A robot tows its radar sled by a drawbar, and this part hangs the drawbar's hinge under the front rail. All sizes count from the middle of the hinge axis, which runs across the machine.

- Front rail: its underside lies 73 mm above the axis. It is 30 mm wide, centred over the axis, with a slot along it that takes M6 nuts anywhere.
- Hinge axle: 173 mm long, with an M6 thread, 12 mm deep, in each end.
- Drawbar: 172 mm across its bushes, with eyes of 14 mm radius. It swings 4 degrees down and 12 up and must be kept from sliding along the axle.
- If the sled snags, the tracks pull with up to 883 N fore and aft.
- Wet, muddy ground.
- Ten pieces a year.

The worst load is a snag: 883 N at 73 mm below the rail. A U of folded sheet reaches down on both sides of the drawbar and needs no weld. I cut it from 5 mm S235 and zinc-plate it.

The legs stand 173 mm apart inside, so they clamp the axle's ends and leave the drawbar 1 mm of side play. Each leg is 30 mm wide in the direction of the pull. Half the load over 68 mm gives 30 N m on a section modulus of 5 x 30² / 6 = 750 mm³, or 40 MPa, far below the yield of 235.

The base is 30 mm wide like the rail, with three M6 holes 66 mm apart. The pull tries to rock it over its edge: 64 N m / 15 mm = 4.3 kN. It comes in at the legs, so the two outer screws take nearly all of it, 2.1 kN each, which an M6 holds by its preload. The base sets the thickness of the sheet. In 4 mm, 2.1 kN over the 11 mm from screw head to bend gives 23 N m on 30 x 4² / 6 = 80 mm³, or about 290 MPa, over the yield of 235, and a full snag bends it. In 5 mm, with bends of 5 mm inner radius, 2.1 kN over 10.25 mm gives 22 N m on 30 x 5² / 6 = 125 mm³, or about 175 MPa, which holds. The legs end 14 mm below the axis with rounded corners.

The part in CadQuery (millimetres):

```python
"""Hitch bracket. Hangs under the front rail; its legs shut in the drawbar and its bushes.
The origin lies in the middle of the base's underside, 68 mm above the hinge axis; x points forward, z up.
The constants that end in _Z are heights above the ground."""

import cadquery as cq

CLEAR = {3: 3.4, 4: 4.5, 6: 6.6, 8: 9}  # clearance holes by thread
THICK_BEND = 5  # inner radius of the bends
BAR = 30
LOWER_Z, UPPER_Z = 165, 335  # rail centres
MID_Z = (LOWER_Z + UPPER_Z) / 2
HITCH_Z = 162
DRAWBAR_EYE = 14
HITCH_T = 5  # in 4 mm, a full snag would bend the base
HITCH_GAP = 173
HITCH_SCREWS_Y = (-66, 0, 66)

t, a, b = HITCH_T, BAR / 2, HITCH_GAP / 2
drop = MID_Z - BAR / 2 - t - HITCH_Z  # from the base's underside to the hinge axis
foot = -drop - DRAWBAR_EYE

bracket = (
    cq.Workplane("YZ", origin=(-a, 0, 0))
    .polyline([
        (-b - t, foot), (-b - t, t), (b + t, t), (b + t, foot),
        (b, foot), (b, 0), (-b, 0), (-b, foot),
    ])
    .close()
    .extrude(2 * a)
)

# bends
bracket = bracket.edges("|X and >>Z[-2]").fillet(THICK_BEND)
bracket = bracket.edges("|X and >Z").fillet(THICK_BEND + t)

# lower corners of the legs
bracket = bracket.edges("|Y and <Z").fillet(10)

screws = (
    cq.Workplane("XY")
    .pushPoints([(0, y) for y in HITCH_SCREWS_Y])
    .circle(CLEAR[6] / 2)
    .extrude(t)
)
hinge = (
    cq.Workplane("XZ", origin=(0, HITCH_GAP, -drop))
    .circle(CLEAR[6] / 2)
    .extrude(2 * HITCH_GAP)
)

result = bracket.cut(screws).cut(hinge)
```
